- Core of a pool robot's scrubbing brush: it carries the rubber rings and passes torque to them from a plug at one end.
- Datum: tube's axis and mid-length.
- Rings: ten, 25.6 mm long each, side by side, 39 mm bore, stretched on. They must not slip round.
- End plugs: spigots 35.8 mm across and 20 mm long, with four slots 2.65 mm wide at 90 degrees. Their flanges bear on the tube's ends, 128 mm either side of the middle.
- Torque: up to 2 N m if the brush jams; 110 rpm.
- Side load: up to 35 N when the robot rests on its brush out of water; bearings about 291 mm apart.
- Flooded with pool water.
- 60,000 a year.

The section is the same from end to end, so an extruded profile sawn to 256 mm needs no further work. PVC extrudes accurately and is at home in chlorinated water.

The outside is 40 mm, which stretches the 39 mm rings. Four ribs, 1.6 mm wide and 0.6 mm high, bite into the rubber and turn it. The wall is 2 mm. Inside, four keys 2.4 mm wide and 2 mm high fit the plugs' slots. In a jam each takes 2 N m / 17 mm / 4 = 29 N over 20 mm of length, under 1 MPa, so no pin or glue is needed.

With 43,000 mm⁴ the tube sags about 0.15 mm under 35 N at mid-span, too little to change how the brush meets the floor.

CAD program (CadQuery, mm):

```python
"""Brush tube. ."""

import math
import cadquery as cq

SIDES = (-1, 1)  # left, right
TUBE_WALL = 2
TUBE_KEY = 2.4
BRUSH_HALF = 128
BRUSH_TUBE_D = 40
BRUSH_KEY = (1.6, 0.6)  # width and height of the four ribs that turn the sleeve


def polar(r, angle):
    return r * math.cos(math.radians(angle)), r * math.sin(math.radians(angle))


def tube_bore(d):
    r, points = d / 2 - TUBE_WALL, []
    side = math.degrees(math.asin(TUBE_KEY / 2 / r))
    for angle in range(45, 360, 90):
        points += [polar(r - 2, angle + way * side) for way in SIDES] + [polar(r, angle + side + (90 - 2 * side) * i / 10) for i in range(11)]
    return points


def brush_keys():
    """The ribs on the brush's tube."""
    (wide, high), r = BRUSH_KEY, BRUSH_TUBE_D / 2
    return base.polarArray(r + (high - 1) / 2, 0, 360, 4).rect(high + 1, wide).extrude(2 * half)


d = BRUSH_TUBE_D
half = BRUSH_HALF
base = cq.Workplane("XY", origin=(0, 0, -half))

tube = (
    base.circle(d / 2)
    .extrude(2 * half)
    .union(brush_keys())
    .cut(base.polyline(tube_bore(d)).close().extrude(2 * half))
)

result = tube
```
